- Closes the top end of a thin mast on a delivery robot and makes it easy to see.
- The mast is a tube, 14 mm outside and 12 mm inside, cut square.
- At least 35 mm of bright yellow should show beyond the tube, flush with it.
- It stands about 0.9 m above the pavement, where a child may run into it, so nothing sharp.
- The mast bends away at the lightest push, so the tip carries no real load, but it must stay on when the mast whips back.
- Rain and sun. Water must not get into the tube.
- 100 a year.

Colour and shape are all that matter here, and 100 small pieces a year don't justify a mould. I print the tip in yellow resin: the colour goes right through, so scratches don't show. Sun fades bare printed resin and makes it brittle, so all that shows beyond the tube gets a clear UV-blocking lacquer; the spigot stays bare for the glue.

It is 14 mm thick, flush with the tube, and 40 mm long. The free end is rounded with a 6 mm radius, which leaves only a 2 mm flat in the middle and no edge to hurt anyone.

A spigot 11.6 mm thick and 15 mm long goes into the tube. The 0.2 mm gap all round is the glue line. It covers about 550 mm², ample for a piece of some 9 g that whips back with the mast, and it seals the tube against rain.

The model, in CadQuery:

```python
"""Mast tip."""

import cadquery as cq

BOND = 0.2
ROD_D = 14
ROD_WALL = 1
TIP_L = 40

ROD_BORE = ROD_D - 2 * ROD_WALL

tip = (
    cq.Workplane("XY")
    .circle(ROD_D / 2)
    .extrude(TIP_L)
    .faces(">Z")
    .edges()
    .fillet(ROD_D / 2 - 1)
)
peg = cq.Workplane("XY").circle(ROD_BORE / 2 - BOND).extrude(-15)

result = tip.union(peg)
```
